The battery box at the back of a machinery skate needs a lid that sheds dirt and oil and opens past upright by hand. Heights are from the floor: the box measures 572 x 188 mm outside, its end walls rise to 161 mm and its long walls to 148 mm, the battery's handles reach 160 mm, and the machine's base may pass at 165 mm. Hinge pins lie 149 mm high and 2.5 mm ahead of the front wall, 211 mm to either side of the middle, and two latches on the rear wall, 142 mm to either side, pull down with about 70 N each against a foam pad, 300 x 22 x 10 mm, which is glued under the lid and presses on the battery's rear edge; 300 lids a year.

Only 4 mm lies between the end walls' top at 161 mm and the machine's base at 165 mm. A flat 2 mm top resting on the end walls ends at 163 mm and leaves 2 mm. It also clears the battery's handles by about 1 mm.

I use stainless 304, which stands scratches and oil without paint. The lid is one laser-cut blank with four edges folded down, the long ones first, and its corners are welded.

The edges are 14 mm deep and end at 149 mm, level with the hinge pins. The lid is 580 mm long, so its ends hang outside the end walls with 2 mm of play and shed dirt past them.

Across, it is 188 mm wide like the box. Its long edges stand flush above the long walls with a 1 mm gap, so hinges and latches lie flat on both pieces. The end walls stop the lid, and the gap keeps the long edges from touching first.

CAD program (CadQuery, mm):

```python
"""Lid, drawn upside down and as folded, before its corners are welded.

The origin is the middle of its outer top face, 163 mm above the floor, and z points down from there.
"""

import cadquery as cq

BOX_W = 188
LID_L = 580
LID_H = 14
LID_T, LID_R = 2, 2


def bent_section(plane, across, high, thickness, radius):
    """Section of a bent sheet with a wall up each side."""
    a, bend = across / 2, radius + thickness
    return (
        cq.Workplane(plane)
        .moveTo(-a, high)
        .lineTo(-a, bend)
        .tangentArcPoint((-a + bend, 0), relative=False)
        .lineTo(a - bend, 0)
        .tangentArcPoint((a, bend), relative=False)
        .lineTo(a, high)
        .lineTo(a - thickness, high)
        .lineTo(a - thickness, bend)
        .tangentArcPoint((a - bend, thickness), relative=False)
        .lineTo(-a + bend, thickness)
        .tangentArcPoint((-a + thickness, bend), relative=False)
        .lineTo(-a + thickness, high)
        .close()
    )


length = LID_L
width = BOX_W
wall_h = LID_H
end_h = LID_H
thickness = LID_T
radius = LID_R

inset, gap = LID_T + LID_R, thickness + 0.25


def folded(plane, across, along, high):
    """The floor with one pair of opposite walls."""
    sheet = bent_section(plane, across, high, thickness, radius).extrude(along / 2 - inset, both=True)
    # above the corner reliefs, the walls reach on to meet
    low = inset + 1.5
    walls = (
        cq.Workplane(plane)
        .pushPoints([(s * (across - thickness) / 2, (low + high) / 2) for s in (-1, 1)])
        .rect(thickness, high - low)
        .extrude(along / 2 - gap, both=True)
    )
    return sheet.union(walls)


pan = folded("YZ", width, length, wall_h).union(folded("XZ", length, width, end_h))

result = pan
```
